Job: turn a leaf chain through 180° at the top of a pallet stacker's mast, so that the forks rise twice as far as the mast.

- Chain: LH1034, 15.875 mm pitch, plates 15 mm high, 20 mm over its pins. Its centre line runs at 60 mm radius.
- Bearing: 62 mm outside and 23.8 mm wide, centred on the chain. Its outer ring turns with the pulley.
- A fixed keeper hangs over the chain at 71 mm radius. Sideways there is room for 25 mm from the chain's middle towards the middle of the mast, but only for 20 mm outwards, where the carriage's side plate passes the rim near the top of the lift.
- Load: 15.1 kN on the bearing, always downward, at 50 mm/s.
- The chain must not wander off, even if it goes slack for a moment.
- Bearings are replaced by dealers with ordinary pullers and pliers.

The plates ride on their edges, so the tread lies half a plate height inside the chain's centre line: 105 mm in diameter. That is 6.6 pitches, which keeps the links' bending mild. The tread is 22 mm wide and leaves 1 mm beside the pins. Flanges of 124 mm stand 9.5 mm over it and guide the plates, with the keeper well clear.

The load sweeps round the outer ring as the pulley turns, so that ring needs a tight fit or it will creep. The seat is 61.976 mm, with a 55 mm shoulder on one side and a circlip groove on the other. The flange on the groove's side is 8 mm thick against 5, which leaves metal outside the circlip. It faces the middle of the mast; the thin flange ends 16 mm from the chain's middle and clears the carriage's side plate by 4 mm.

C45 stands the plates' edges without hardening. It is turned from hollow bar, with tread and seat in one chucking so that they run true.

The model, in FreeCAD:

```python
"""Chain pulley. N7 for the bearing, which lies between a shoulder and a circlip."""

import FreeCAD as App
import Part
from FreeCAD import Vector

CHAIN_R = 60
CHAIN_T = 15
PULLEY_GROOVE_D = 65
PULLEY_GROOVE_W = 2.15
PULLEY_BEARING_D = 62
PULLEY_BEARING_W = 23.8


def turned(*corners):
    """Revolves a half section, given as (diameter, z), about the z axis."""
    points = [Vector(d / 2, 0, z) for d, z in corners]
    face = Part.Face(Part.makePolygon(points + points[:1]))
    return face.revolve(Vector(0, 0, 0), Vector(0, 0, 1), 360)


tread, rim, seat, half = 2 * CHAIN_R - CHAIN_T, 2 * CHAIN_R + 4, PULLEY_BEARING_D - 0.024, PULLEY_BEARING_W / 2
groove = [(seat, half + PULLEY_GROOVE_W), (PULLEY_GROOVE_D, half + PULLEY_GROOVE_W), (PULLEY_GROOVE_D, half), (seat, half)]
pulley = turned((55, -16), (rim, -16), (rim, -11), (tread, -11), (tread, 11), (rim, 11), (rim, 19), (seat + 2, 19), (seat, 18), *groove, (seat, -half), (55, -half))

result = pulley
Part.show(result)
```
